The sliding body of a hopping toy needs a carrier, 50,000 a year, that runs on an upright 18 x 3 mm wooden stem and strikes a cross arm, level with the stem, at each hop. From the motor shaft's axis, the stem's front face is 14 mm behind; the gearbox is 18.8 mm wide and 22.4 mm deep, centred on the axis, with its top 11.2 mm up, a 2.8 x 5 x 5 mm lug above that, and a 3 mm cross hole 8.75 mm behind and 20.5 mm below; and a battery box of 21 x 33 x 68 mm stands with its back 14.4 mm ahead and its top 10.8 mm up. The shaft, 5.4 mm thick, comes out at both sides of the gearbox. The box has a slide switch low on its left side, 21.5 mm ahead of its back, and two 1.3 mm leads, 3 mm apart, that leave its foot 4.5 mm ahead of its back. A foam pad of 12.7 x 12.7 x 1.5 mm lies over it. A spring of 0.7 mm wire pulls upward with 7 N from a point 25.5 mm behind and 8 mm below, cams turn on both sides with 26.4 mm between them, and a child must get the 60 g box out without tools.

So many fits in one piece call for a moulding: ABS, with 1.6 mm walls. The main core comes up from below, and slides form the tie grooves, the ledges' undersides and the room over the release tab.

A sleeve takes the stem with 0.25 mm of play at each face of its waist, and opens with the draft toward both ends. The spring pulls up 10 mm behind the stem's middle and tips the body forward with 70 N mm, and the battery's weight, which hangs forward, adds 27 N mm, so two skids lengthen the guide from 38 to 57 mm, which eases the pressure on its ends. Ledges widen the sleeve's top, where it strikes the cross arm.

The gearbox wedges on the four crush ribs at its sides. Its top edges at front and back are rounded by 4 mm, so the four ribs there barely touch it. A cable tie through its rear hole lies flush in grooves, clear of the cams. The widest parts measure 25 mm, which leaves 0.7 mm to each cam.

The box slides in from the front, under an eave that reaches 18 mm over it. A 2.4 mm barb on a springy half of the floor holds its foot. A tab below lets a finger pull the barb down. The spring's hook is notched, so the loop stays put.

CAD program (CadQuery, mm):

```python
"""Chassis."""

import cadquery as cq
from math import radians, tan

PLY = 3
PLAY = 0.2  # the tie's grooves are higher than the tie by twice this
PAD = 12.7
PAD_T = 1.5
DRAFT, DEEP_DRAFT, RIB_DRAFT = 0.6, 1.05, 0.5
SHAFT_Y = 6
SPINE_Y = 20
STEM = 18
STEM_FRONT = SPINE_Y - SHAFT_Y
CASE_W = 18.8
CASE_D = 22.4
CASE_TOP = 11.2
LUG_W = 2.8
LUG_D = 5
MOUNT_Z = -20.5
MOUNT_PITCH = 17.5
CRADLE_BOTTOM = -37
BOX_W = 21
BOX_D = 33
BOX_H = 68
BOX_BACK, BOX_TOP = -14.4, 10.8
BOX_FRONT = BOX_BACK - BOX_D
WALL, ROOF_TOP, HOUSING_W, HOUSING_R, MOTOR_PLAY = 1.6, 12.7, 22.2, 0.8, 0.1
HOUSING_FRONT = -CASE_D / 2 - MOTOR_PLAY - WALL
INSIDE_R, ROOT_R = 0.3, 0.8
SLIDE_PLAY, EDGE_PLAY = 0.25, 0.2  # at each face and each edge of the stem
SLEEVE_BACK, SLEEVE_BOTTOM = 19, -25  # the sleeve round the stem
SKID_BOTTOM, SKID_GAP = -44, 14.8  # two skids run on below the sleeve, and keep the spring's pull and the battery's weight from cocking it
WAIST_Z = (ROOF_TOP + SLEEVE_BOTTOM) / 2
ANVIL_D, ANVIL_T = 6, 2.4  # ledges that widen the sleeve's top where it strikes the cross arms
AXLE_SLOT, WINDOW_FRONT, WINDOW_BACK, WINDOW_TOP = 6, -6.5, 8, -16
TAG_WINDOW = -9  # at the floor, the window widens for the leads to the motor's tags
RIB_W, RIB_BITE, RIB_X, RIB_Y, RIB_BOTTOM, RIB_LEAD_IN = 1.6, 0.04, 6, 9.7, -25, 2  # eight crush ribs: the four at the sides seat the gearbox, those at front and back barely touch it
POCKET_TOP, POCKET_W, BOX_PLAY = -31, 25, 0.4
FLOOR_TOP = BOX_TOP - BOX_H
FLOOR_BOTTOM = FLOOR_TOP - WALL
SHORT_WALL_FRONT, SHORT_WALL_BEVEL, WALL_BLEND = -25, (8, 2), 2.5
LEAD_SLOT = 6  # open to the front, so that the box's leads slide in and out with it
EAVE_W, EAVE_T, EAVE_FRONT, EAVE_BACK = 13, 3, -32.5, -10  # the roof reaches over the battery box and holds it down
EAVE_LIP, EAVE_GAP, EAVE_LEAD_IN, EAVE_NOSE = 1.2, 0.3, 2.5, 0.5
PAD_SQUEEZE = 0.3  # of the pad under the eave, which takes the box's play and its blow at each hop
EAVE_UNDER, EAVE_STOP = BOX_TOP + PAD_T - PAD_SQUEEZE, BOX_BACK + BOX_PLAY / 2
EAVE_PAD_Y = EAVE_STOP - ROOT_R - PAD / 2
BARB_H, BARB_RAMP, BARB_LAND, BARB_PLAY = 2.4, 2.2, 0.5, 0.15  # the snap arm's barb, with a 45 degree ramp
FLOOR_FRONT = BOX_FRONT - BARB_PLAY - BARB_LAND - BARB_RAMP
FINGER_ROOM, TRIGGER_L = 13, 11  # the release tab hangs under the snap arm
HOOK_W, HOOK_H, HOOK_Y, HOOK_Z, HOOK_BACK, HOOK_LIP = 2.4, 4.5, 25.5, -8, 28, 2
TIE_W = 2.5
TIE_T = 1
TIE_BEND_R = 1.2
TIE_Y, TIE_Z = MOUNT_PITCH / 2, MOUNT_Z + 0.15  # against the top of the gearbox's rear hole
TIE_LEAN = (ROOF_TOP - TIE_Z + TIE_W / 2) * tan(radians(DEEP_DRAFT))  # the walls, where the tie lies
TIE_X, TIE_BACK = HOUSING_W / 2 + TIE_LEAN - TIE_T, SLEEVE_BACK + TIE_LEAN  # the strap's inside
SPRING_WIRE = 0.7
ON_FLOOR = (True, True, False)


def rounded(corners):
    """A face from corners (u, v, radius)."""
    points = [corner[:2] for corner in corners]
    face = cq.Sketch().polygon([*points, points[0]])
    for u, v, radius in corners:
        if radius:
            face = face.vertices(cq.selectors.NearestToPointSelector((u, v, 0))).fillet(radius).reset()
    return face


def both_sides(half):
    """Corners of the right half, and their mirror images."""
    return half + [(-u, v, radius) for u, v, radius in reversed(half)]


def lean(height, draft=DRAFT):
    """How far a drafted wall leans over this height."""
    return height * tan(radians(draft))


def drafted(width, front, back, z_from, z_to, draft=DRAFT, corner=0):
    """A block of this plan at z_from, that grows by the draft on its way to z_to."""
    more = lean(abs(z_to - z_from), draft)
    block = (
        cq.Workplane("XY", origin=(0, (front + back) / 2, z_from))
        .rect(width, back - front)
        .workplane(offset=z_to - z_from)
        .rect(width + 2 * more, back - front + 2 * more)
        .loft(ruled=True)
    )
    if corner:
        block = block.edges().filter(lambda e: e.BoundingBox().zlen > 1).fillet(corner)
    return block


def chassis_housing():
    return drafted(HOUSING_W, HOUSING_FRONT, SLEEVE_BACK, ROOF_TOP, FLOOR_BOTTOM, DEEP_DRAFT, HOUSING_R)


def stem_way(z_to):
    """Half of the way for the stem, from its waist to z_to."""
    return drafted(STEM + 2 * EDGE_PLAY, STEM_FRONT - SLIDE_PLAY, STEM_FRONT + PLY + SLIDE_PLAY,
                   WAIST_Z, z_to, DRAFT, INSIDE_R)


def motor_rib(case):
    """A crush rib on the +x wall of the motor's room, for a case of this width: the gearbox wedges on it as it goes home."""
    sections = []
    for z, lead_in in ((CASE_TOP, 0), (RIB_BOTTOM + RIB_LEAD_IN, 0), (RIB_BOTTOM, WALL / 4)):
        less = lean(CASE_TOP - z, RIB_DRAFT)
        x = case / 2 - RIB_BITE + less + lead_in + WALL / 2
        sections.append(cq.Sketch().rect(WALL, RIB_W - 2 * less).moved(cq.Location((x, 0, z))))
    return cq.Workplane("XY").placeSketch(*sections).loft(ruled=True)


def chassis_room():
    """All that is hollowed out of the housing from below."""
    half = CASE_D / 2 + MOTOR_PLAY
    funnel = WINDOW_TOP + WINDOW_BACK - AXLE_SLOT / 2
    slot = AXLE_SLOT / 2 + lean(AXLE_SLOT / 2 - funnel, DEEP_DRAFT)
    leg = WINDOW_FRONT - lean(WINDOW_TOP - CRADLE_BOTTOM, DEEP_DRAFT)
    skid = lambda z: STEM_FRONT - SLIDE_PLAY - lean(WAIST_Z - z)
    room = drafted(CASE_W + 2 * MOTOR_PLAY, -half, half, CASE_TOP, FLOOR_BOTTOM, DRAFT, INSIDE_R)
    for case, spread, turns in ((CASE_W, RIB_Y, (0, 180)), (CASE_D, RIB_X, (90, 270))):
        rib = motor_rib(case)
        for turn in turns:
            for side in (1, -1):
                room = room.cut(rib.translate((0, side * spread, 0)).rotate((0, 0, 0), (0, 0, 1), turn))
    window = rounded([
        (TAG_WINDOW, FLOOR_BOTTOM, 0), (2 * SLEEVE_BACK, FLOOR_BOTTOM, 0),
        (2 * SLEEVE_BACK, SLEEVE_BOTTOM, 0), (skid(SLEEVE_BOTTOM), SLEEVE_BOTTOM, 0),
        (skid(SKID_BOTTOM), SKID_BOTTOM, 0.5), (WINDOW_BACK + lean(WINDOW_TOP - SKID_BOTTOM, DEEP_DRAFT), SKID_BOTTOM, 0),
        (WINDOW_BACK, WINDOW_TOP, 2), (slot, funnel, 2), (AXLE_SLOT / 2, AXLE_SLOT / 2, 2.5),
        (-AXLE_SLOT / 2, AXLE_SLOT / 2, 2.5), (-slot, funnel, 2), (WINDOW_FRONT, WINDOW_TOP, 2), (leg, CRADLE_BOTTOM, 0)])
    return (
        room
        .union(cq.Workplane("YZ").placeSketch(window).extrude(HOUSING_W, both=True))
        .union(stem_way(SLEEVE_BOTTOM))
        .union(drafted(SKID_GAP, 0, SLEEVE_BACK, SLEEVE_BOTTOM, FLOOR_BOTTOM))
    )


def eave_underside():
    """Corners from the nose back and down: a lead-in, a lip that shields the pad, the pad's seat, and the panel behind the box."""
    lip_back, lip_z = EAVE_PAD_Y - PAD / 2 - EAVE_GAP, BOX_TOP + EAVE_GAP
    return [(EAVE_FRONT - 2, lip_z + EAVE_LEAD_IN, 0), (EAVE_FRONT, lip_z + EAVE_LEAD_IN, 0), (lip_back - EAVE_LIP, lip_z, ROOT_R), (lip_back, lip_z, 0),
            (lip_back + EAVE_GAP, EAVE_UNDER, 0), (EAVE_STOP, EAVE_UNDER, ROOT_R),
            (EAVE_STOP + lean(EAVE_UNDER - FLOOR_BOTTOM), FLOOR_BOTTOM, 0)]


def eave_column(corners):
    """What lies within these corners, over the eave's width."""
    return (
        drafted(EAVE_W, EAVE_FRONT, 0, EAVE_UNDER + EAVE_T, FLOOR_BOTTOM, DEEP_DRAFT, INSIDE_R)
        .intersect(cq.Workplane("YZ").placeSketch(rounded(corners)).extrude(EAVE_W, both=True))
    )


def chassis_eave():
    """The eave over the battery box, rooted in the panel that ties the floor's halves together behind the leads."""
    underside = eave_underside()
    nose_y, nose_z, _ = underside[0]
    return eave_column([*underside, (EAVE_BACK, FLOOR_BOTTOM, 0), (EAVE_BACK, ROOF_TOP, 0), (EAVE_STOP, EAVE_UNDER + EAVE_T, 3), (nose_y, nose_z + EAVE_NOSE, 0)])


def under_eave():
    """The opening under the eave, down through the floor."""
    underside = eave_underside()
    return eave_column([*underside, (underside[0][0], FLOOR_BOTTOM, 0)])


def tie_loop():
    """What the motor's tie goes round: the gearbox behind its rear hole, and the sleeve."""
    return rounded(both_sides([(TIE_X, TIE_Y + TIE_T / 2, TIE_BEND_R), (TIE_X, TIE_BACK, TIE_BEND_R)]))


def tie_grooves():
    """The tie lies flush in these grooves, clear of the cams, and carries the gearmotor on their sills."""
    front, window = TIE_Y - TIE_W, CASE_D / 2 + MOTOR_PLAY
    height = TIE_W + 2 * PLAY
    sill = cq.Workplane("XY", origin=(0, 0, TIE_Z - TIE_W / 2))
    return (
        sill.center(0, (front + TIE_BACK) / 2).rect(2 * HOUSING_W, TIE_BACK - front).extrude(height)
        .cut(sill.placeSketch(tie_loop()).extrude(height))
        .union(sill.center(0, (front + window) / 2).rect(2 * HOUSING_W, window - front).extrude(height))
        .cut(sill.rect(CASE_W, 2 * CASE_D).extrude(height))
    )


def chassis_pocket():
    """The battery box's pocket, open to the front: a floor, a long wall, and a short one that leaves the switch free.
    The leads' slot frees the floor's left half as a snap arm, whose barb stands before the box's foot."""
    run, drop = SHORT_WALL_BEVEL
    barb_back, barb_top = BOX_FRONT - BARB_PLAY, FLOOR_TOP + BARB_H
    # the walls' tops blend into the housing
    blend = rounded([(2 * FLOOR_FRONT, POCKET_TOP, 0), (BOX_BACK - WALL_BLEND / 2, POCKET_TOP, WALL_BLEND),
                     (BOX_BACK + WALL_BLEND / 2, POCKET_TOP + WALL_BLEND, 0), (2 * FLOOR_FRONT, POCKET_TOP + WALL_BLEND, 0)])
    switch_side = rounded([(2 * FLOOR_FRONT, FLOOR_TOP, 0), (SHORT_WALL_FRONT - lean(POCKET_TOP - FLOOR_TOP), FLOOR_TOP, WALL),
                           (SHORT_WALL_FRONT, POCKET_TOP - drop, 0), (SHORT_WALL_FRONT + run, POCKET_TOP, 0), (2 * FLOOR_FRONT, POCKET_TOP, 0)])
    barb = (
        cq.Workplane("YZ")
        .polyline([(FLOOR_FRONT + lean(WALL), FLOOR_TOP), (barb_back, FLOOR_TOP), (barb_back - lean(BARB_H), barb_top),
                   (FLOOR_FRONT + BARB_RAMP, barb_top), (FLOOR_FRONT + lean(WALL + BARB_H - BARB_RAMP), barb_top - BARB_RAMP)])
        .close()
        .extrude(BOX_W / 2)
    )
    return (
        drafted(POCKET_W, FLOOR_FRONT, 0, FLOOR_BOTTOM, POCKET_TOP + WALL_BLEND, -DRAFT)
        .cut(drafted(BOX_W + BOX_PLAY, 2 * FLOOR_FRONT, 0, FLOOR_TOP, 0))
        .cut(cq.Workplane("YZ").placeSketch(blend).extrude(POCKET_W, both=True))
        .cut(cq.Workplane("YZ").placeSketch(switch_side).extrude(POCKET_W))
        .union(barb)
        .cut(drafted(LEAD_SLOT, 2 * FLOOR_FRONT, 0, FLOOR_BOTTOM, 0))
    )


def finger_room(x_to):
    """The room between the snap arm and its release tab, which widens toward the robot's left."""
    sections = []
    for x in (LEAD_SLOT / 2, x_to):
        more = lean(x - LEAD_SLOT / 2)
        front, back, bottom = FLOOR_FRONT + WALL + 0.2 - more, FLOOR_FRONT + TRIGGER_L, FLOOR_BOTTOM - FINGER_ROOM - more
        section = rounded([(front, bottom, ROOT_R), (back, bottom, 0), (back, FLOOR_BOTTOM, 0), (front, FLOOR_BOTTOM, ROOT_R)])
        sections.append(section.moved(cq.Location((0, 0, x))))
    return cq.Workplane("YZ").placeSketch(*sections).loft(ruled=True)


def chassis_trigger():
    """The snap arm's release tab. A finger goes in from the robot's left, under the floor, and presses the tab
    down by the barb's height; the box then slides out to the front, with its leads."""
    return (
        drafted((POCKET_W - LEAD_SLOT) / 2, FLOOR_FRONT, FLOOR_FRONT + TRIGGER_L, FLOOR_BOTTOM, FLOOR_BOTTOM - FINGER_ROOM - WALL, -DRAFT)
        .translate(((POCKET_W + LEAD_SLOT) / 4, 0, 0))
        .cut(finger_room(POCKET_W))
    )


def chassis_hook():
    """The spring's hook, with a notch that keeps the loop in and the coils off the sleeve."""
    lip = HOOK_Z - HOOK_LIP
    profile = rounded([
        (SLEEVE_BACK, lip, 0), (HOOK_Y - HOOK_LIP, lip, ROOT_R), (HOOK_Y - SPRING_WIRE, HOOK_Z, 0.4),
        (HOOK_Y + SPRING_WIRE, HOOK_Z, 0.4), (HOOK_BACK - WALL, lip, 0), (HOOK_BACK, lip, 0),
        (HOOK_BACK - 0.3, HOOK_Z + HOOK_H - 1, 1.5), (SLEEVE_BACK, HOOK_Z + HOOK_H + 1, 0)])
    return (
        cq.Workplane("YZ").placeSketch(profile).extrude(HOOK_W, both=True)
        .intersect(drafted(HOOK_W, 0, 2 * HOOK_BACK, lip, 0, -DRAFT))
    )


def hook_relief():
    """A shallow groove down the sleeve's back, in which the steel under the hook draws out."""
    lip = HOOK_Z - HOOK_LIP
    return drafted(HOOK_W, SLEEVE_BACK + lean(ROOF_TOP - lip, DEEP_DRAFT), HOOK_Y - HOOK_LIP, lip, FLOOR_BOTTOM)


def chassis_anvils():
    return (
        cq.Workplane("XY", origin=(0, STEM_FRONT + PLY / 2, ROOF_TOP - ANVIL_T))
        .box(POCKET_W, ANVIL_D, ANVIL_T, centered=ON_FLOOR)
    )


chassis = (
    chassis_housing()
    .union(chassis_pocket())
    .union(chassis_trigger())
    .union(chassis_anvils())
    .cut(under_eave())
    .union(chassis_eave())
    .cut(chassis_room())
    .cut(stem_way(ROOF_TOP))
    .cut(tie_grooves())
    .cut(cq.Workplane("XY", origin=(0, 0, ROOF_TOP)).box(LUG_W + 0.4, LUG_D + 0.4, 2 * WALL))
    .cut(hook_relief())
    .union(chassis_hook())
)

result = chassis
```
